- Hollow shaft that joins motor, brake and encoder to a strain wave gear's input in a robot joint.
- Datum: the gear's input face, z = 0, positive toward the rear.
- Gear input: 54 mm outside, six M4 threads 4.5 mm deep on a 45 mm circle.
- Motor rotor: bore 72 mm, from z = −0.5 to 28.5; air gap 0.6 mm.
- Ball bearing 30 × 42 × 7 from z = 35 to 42.
- Brake disc: 27 mm across flats in a 30 mm hub, z = 46 to 49.
- Encoder ring: bore 26 mm, z = 64.5 to 68.5, with a 1 mm shim before it.
- Inside: a slowly turning 22 mm cable tube on a 25 × 32 × 4 bearing, z = 0 to 4.
- 5.8 N m peak, 2,000 rpm, brake 4 N m.
- Two in each robot, 80 a year.

Everything hangs on concentricity, because the air gap is 0.6 mm. The front rim therefore slides 3 mm over the gear's input with a 54.04 mm bore, and six M4 screws pull it up through a 12 mm web.

The rotor is bonded on a 71.94 mm seat, 12.5 mm long, against a 76 mm shoulder. The seat ends early on purpose: the rest of the rotor overhangs the screw heads, which need the space.

Behind it the shaft drops to a 33 mm neck and a 30 mm bearing seat. Two flats, 27 mm apart, drive the brake disc without a key. The encoder ring sits on 25.94 mm at the end. A 23 mm bore leaves 0.5 mm all round the cable tube, whose bearing is pressed into the front.

That leaves only 2 mm of wall under the flats and 1.5 mm under the encoder ring, so I turn the shaft from 42CrMo4 and mill flats and holes.

The part in build123d (millimetres):

```python
"""Large rotor shaft. Here the gear's input face is at z = -39.5, and +z points to the front, against the brief's z."""

import math
from functools import cache
from build123d import *

class Sizes:
    """A named list of sizes."""

    def __init__(self, **sizes):
        vars(self).update(sizes)


CLEAR = {2.5: 2.9, 3: 3.4, 4: 4.5, 5: 5.5, 6: 6.6, 8: 9, 10: 11, 16: 17.5}
CAP, BUTTON, SUNK = "ISO4762", "ISO7380", "ISO10642"
HEAD = {CAP: {2.5: (4.5, 2.5, 2), 3: (5.5, 3, 2.5), 4: (7, 4, 3), 5: (8.5, 5, 4), 6: (10, 6, 5), 10: (16, 10, 8)},
        BUTTON: {3: (5.7, 1.65, 2), 4: (7.6, 2.2, 2.5), 6: (10.5, 3.3, 4), 8: (14, 4.4, 5)},
        SUNK: {3: (6.72, 1.86, 2), 4: (8.96, 2.48, 2.5), 5: (11.2, 3.1, 3), 6: (13.44, 3.72, 4)}}
PILOT = 0.04  # H7/g6 pilots
BOND = 0.06  # bonded seats
PRESS = 0.012  # a bearing on its shaft, and a dowel over its size: m6
INPUT_SCREWS = 6
PILOT_DEPTH = 3
MAGNET_OVERHANG = 2
WINDING_ROOM = 2
BEARING_W = 7
REAR_WALL = 9
PILLAR_L = 8
PCB_T, RING_T, READ_GAP, READ_HEAD = 1.6, 4, 0.5, 1
SHIM_T = 1  # a pack behind each encoder ring, made up from 0 to 2 to the measured height of its shoulder, sets that ring's gap within 0.1
LEAD_ANGLE = 90
TUBE_STEP = 2
TUBE_BEARING_W = 4
LARGE_ANGLES = {"motor": LEAD_ANGLE, "power": -16, "bus": 11, "encoder": 205, "brake": 318, "tube bus": 240}


def plug(name, width, depth, height, pitch, finish, grams, sold_as):
    return Sizes(name=name, width=width, depth=depth, height=height, pitch=pitch, finish=finish, grams=grams, sold_as=sold_as)


POWER_PLUG = plug("Large power plug", 16, 8.4, 25, 7.2, "yellow plastic", 8, "XT60 upright board socket and plug, 30 A lasting, 60 A peak, leads soldered sideways under a hood")
MOTOR_PLUG = plug("Large motor plug", 21, 8.4, 22, 6.2, "yellow plastic", 9, "MR60 upright board socket and plug, three poles, 30 A lasting, 60 A peak")
BUS_PLUG = plug("Bus plug", 7.9, 4.5, 8, 2, "white plastic", 0.4, "JST PH upright board socket and plug, three contacts of 2 A")
BRAKE_PLUG = plug("Brake plug", 5.9, 4.5, 8, 2, "white plastic", 0.3, "JST PH upright board socket and plug, two contacts of 2 A")
ENCODER_PLUG = plug("Encoder plug", 12, 4.25, 7.3, 1.25, "white plastic", 0.5, "JST GH upright board socket and plug, seven contacts")
SIGNAL_PLUGS = {"bus": BUS_PLUG, "brake": BRAKE_PLUG, "encoder": ENCODER_PLUG}
PLUS, MINUS = Sizes(name="Plus", m=4, pole=-0.5, heading=305), Sizes(name="Minus", m=3, pole=0.5, heading=335)


def drive(**sizes):
    """One size of joint drive, with the stations along its axis."""
    s = Sizes(**sizes)
    s.stack_rear = s.stack_z - s.stack
    s.rotor_z = s.stack_z + MAGNET_OVERHANG
    s.disc_z = s.in_z - s.shaft_web
    s.floor_z = s.stack_rear - s.winding - WINDING_ROOM
    s.rear_z = s.floor_z - REAR_WALL
    s.brake_z = s.rear_z - s.brake_l
    s.reader_z = s.brake_z - PILLAR_L
    s.shaft_end = s.reader_z + READ_HEAD + READ_GAP
    s.output_ring_z = s.reader_z - PCB_T - READ_HEAD - READ_GAP
    s.board_z = s.reader_z - PCB_T - PILLAR_L
    s.tube_end = s.board_z - 1 - SHIM_T
    s.tube_bearing_z = s.in_z - TUBE_BEARING_W
    s.lip_z = s.out_z - PILOT_DEPTH
    s.screw_seat = s.out_z + s.out_web
    return s


BIG_TAIL = dict(bearing="6806", tail_d=30, bearing_d=42, neck_d=33, flats=27, ring_seat=26, tube_d=20, tube_bearing="6705", journal_d=25, tube_bearing_d=32, nut_d=24, ring_d=44,
                motor_shim_d=37, output_shim_d=28, brake_d=82, pillar_pcd=72, brake_m=4, brake_screw=16, brake_grip=8, lead_d=8, board="Large", board_d=92, board_bore=26, rim_plug=36.5, radii={"tube bus": 18.5, "encoder": 40.5},
                plugs={"power": POWER_PLUG, "motor": MOTOR_PLUG, "tube bus": BUS_PLUG, **SIGNAL_PLUGS}, angles=LARGE_ANGLES, poles_48v=(PLUS, MINUS))
LARGE = drive(name="Large", frame=32, series="high-torque ", mean_torque=281, peak_torque=433, gear_grams=(3060, 900, 400), flange_d=147, flange_t=11, flange_pcd=132, flange_m=5, flange_screw=25,
              body_d=115, body_depth=32.5, out_z=25, out_d=97, out_pcd=72, out_m=5, out_web=9, out_screw=16,
              in_z=-39.5, in_d=54, in_pcd=45, in_m=4, in_screw=16, shaft_web=12, hollow_d=44, hollow_bore=36,
              motor_d=115, stack=25, stack_z=-41, winding=6.5, gap_d=87, rotor_bore=72, rim=2.8, slots=24, poles=28, torque=4.3, rpm=2000, motor_grams=(549, 370, 367),
              carrier_d=122, carrier_t=5, seat_t=11, lead_r=48, brake_l=18, brake_torque=4, brake_grams=(520, 40), **BIG_TAIL)
DOWN = (Align.CENTER, Align.CENTER, Align.MAX)
FLIP = Rot(180, 0, 0)


def polar(r, angle, z=0):
    return Vector(r * math.cos(math.radians(angle)), r * math.sin(math.radians(angle)), z)


def circle_of(pcd, count, z, start=0, way=1):
    """Places on a bolt circle; their z points up (way 1) or down (-1), out of the metal."""
    return [Pos(polar(pcd / 2, start + 360 * k / count, z)) * (FLIP if way < 0 else Pos()) for k in range(count)]


def outline(*corners):
    """A half section from corners (diameter, z), or (diameter, z, chamfer): its points as (radius, z)."""
    spots, points = [Vector(c[0] / 2, c[1]) for c in corners], []
    for k, corner in enumerate(corners):
        here, sides = spots[k], (spots[k - 1], spots[(k + 1) % len(spots)])
        points += [here + (side - here).normalized() * corner[2] for side in sides] if len(corner) > 2 else [here]
    return [(round(p.X, 4), round(p.Y, 4)) for p in points]


def half_section(points, plane=Plane.XZ):
    with BuildSketch(plane) as sketch:
        with BuildLine():
            Polyline(*points, close=True)
        make_face()
    return sketch.sketch


def holes(places, d, depth, tap=0, ream=False, counterbore=None, countersink=0, blind=False):
    """A pattern of like holes through a wall of that depth, or blind to it. tap: the thread's pitch; counterbore: diameter and depth."""
    return Sizes(places=places, d=d, depth=depth, tap=tap, ream=ream, counterbore=counterbore, countersink=countersink, blind=blind)


def screw_holes(places, m, depth, head=CAP):
    return holes(places, CLEAR[m], depth, countersink=round(HEAD[SUNK][m][0] + 0.1, 1) if head == SUNK else 0)


def drill(patterns):
    """Drills the patterns into the part that is being built."""
    for p in patterns:
        with Locations(*p.places):
            if p.counterbore:
                CounterBoreHole(p.d / 2, p.counterbore[0] / 2, p.counterbore[1], p.depth + 0.5)
            elif p.countersink:
                CounterSinkHole(p.d / 2, p.countersink / 2, p.depth + 0.5, counter_sink_angle=90)
            elif p.blind:
                Cylinder(p.d / 2, p.depth, align=DOWN, mode=Mode.SUBTRACT)
                if p.tap:
                    Cylinder((p.d - p.tap) / 2, p.depth + 1.6 * p.tap, align=DOWN, mode=Mode.SUBTRACT)
            else:
                Cylinder(p.d / 2, p.depth + 0.5, align=DOWN, mode=Mode.SUBTRACT)


def rotor_shaft_section(s):
    front, seat, bore, ring_z = s.in_z + PILOT_DEPTH, s.rotor_bore - BOND, s.tube_d + TUBE_STEP + 1, s.shaft_end + RING_T + SHIM_T
    pocket, relief, floor = s.tube_bearing_d - PRESS, s.tube_bearing_d - 3, s.tube_bearing_z  # for the cable tube's bearing
    return outline((pocket, s.in_z, 0.3), (s.in_d + PILOT, s.in_z), (s.in_d + PILOT, front, 0.5), (s.rotor_bore + 4, front, 0.3), (s.rotor_bore + 4, s.rotor_z), (seat, s.rotor_z),
                   (seat, s.disc_z, 0.5), (s.neck_d, s.disc_z), (s.neck_d, s.floor_z), (s.tail_d + PRESS, s.floor_z), (s.tail_d + PRESS, s.floor_z - BEARING_W),
                   (s.tail_d - 0.2, s.floor_z - BEARING_W - 0.5), (s.tail_d - 0.2, ring_z, 0.3), (s.ring_seat - BOND, ring_z), (s.ring_seat - BOND, s.shaft_end, 0.3),
                   (bore, s.shaft_end, 0.3), (bore, floor - 1), (relief, floor - 1), (relief, floor), (pocket, floor))


def rotor_shaft_holes(s):
    return [screw_holes(circle_of(s.in_pcd, INPUT_SCREWS, s.in_z), s.in_m, s.shaft_web)]


@cache
def make_rotor_shaft(s):
    with BuildPart() as shaft:
        revolve(half_section(rotor_shaft_section(s)), axis=Axis.Z)
        drill(rotor_shaft_holes(s))
        with BuildSketch(Plane.XY.offset(s.rear_z)):  # two flats drive the brake's disc
            Rectangle(s.tail_d + 2, s.tail_d + 2)
            Rectangle(s.tail_d + 2, s.flats, mode=Mode.SUBTRACT)
        extrude(amount=s.shaft_end - s.rear_z, mode=Mode.SUBTRACT)
    return shaft.part


result = make_rotor_shaft(LARGE)
```
